- Closes the top of a cleat's cam pivot: it keeps the upper bearing balls in, and holds the cleat together before it is screwed to the boat's block.
- Datum: top of the pivot post, 9.5 mm across, with a 7.0 mm hole 3.5 mm deep.
- 3 mm balls run round the post on a 6.4 mm radius; their tops are 1.5 mm below the datum.
- The cam turns round them. Its open top is at least 16.2 mm across and stands 1.1 mm above the datum.
- An M5 screw passes through the middle and clamps a steel fairlead on top, which must stay clear of the cam. Tightening torque is 2 N m.
- Sun, salt water.
- Two per cleat, 4,000 a year.

At 4,000 a year a small round part with a plug and a skirt is a simple moulding. I choose PA6-GF30 in a black, UV-stabilised grade, which doesn't corrode, lasts in the sun and stands the screw's clamp.

The disc is 15 mm across, so it covers the balls and clears the turning cam by about 0.6 mm. Its top is 1.8 mm above the post, which holds the fairlead 0.7 mm clear of the cam. A skirt reaches 1.3 mm down round the post and stops 0.2 mm above the balls.

A hollow plug, 7.08 mm across and 3 mm long, presses into the 7.0 mm hole and keeps the cleat in one piece on the bench. Its end is chamfered to start it. The M5 screw clears the 5.3 mm bore.

At 2 N m the screw pulls with about 2 kN on the post's 33 mm² end ring, or 61 MPa. That is enough for nylon, so the torque shouldn't go higher.

The part in OpenSCAD (millimetres):

```openscad
// Cam cap. z = 0 is its top face, 1.8 mm above the top of the post; BASE_TOP, CAM_POST_TOP and CAP_TOP are heights above the cleat's seat.

$fn = 96;

FIT = 0.2;
M5_CLEAR = 5.3;
BASE_TOP = 10.5;
CAM_POST_R = 5.2;
CAM_POST_TOP = 27.2;
POST_DRAFT = 1.5;
PLUG_D = 7.08;
PLUG = 3;
PLUG_CHAMFER = 0.25;
CAP_D = 15;
CAP_TOP = 29;
CAP_LIP = 1.3;
CAP_FILLET = 0.5;

eps = 0.01;
seat = CAM_POST_TOP - CAP_TOP;

function post_radius(z) = CAM_POST_R - (z - BASE_TOP) * tan(POST_DRAFT);

module recess() {
    translate([0, 0, seat - CAP_LIP - eps])
        cylinder(r = post_radius(CAM_POST_TOP) + FIT, h = CAP_LIP + eps);
}

module plug() {
    r = PLUG_D / 2;
    translate([0, 0, seat])
        rotate_extrude()
            polygon([
                [0, -PLUG],
                [r - PLUG_CHAMFER, -PLUG],
                [r, -PLUG + PLUG_CHAMFER],
                [r, eps],
                [0, eps]
            ]);
}

module cap_blank() {
    r = CAP_D / 2;
    rotate_extrude()
        polygon(concat(
            [[0, 0], [0, seat - CAP_LIP], [r, seat - CAP_LIP]],
            [for (i = [0:16])
                let (a = i * 90 / 16)
                [r - CAP_FILLET + CAP_FILLET * cos(a),
                 -CAP_FILLET + CAP_FILLET * sin(a)]]
        ));
}

module cap() {
    difference() {
        union() {
            difference() {
                cap_blank();
                recess();
            }
            plug();
        }
        translate([0, 0, seat - PLUG - eps])
            cylinder(d = M5_CLEAR, h = PLUG - seat + 2 * eps);
    }
}

cap();
```
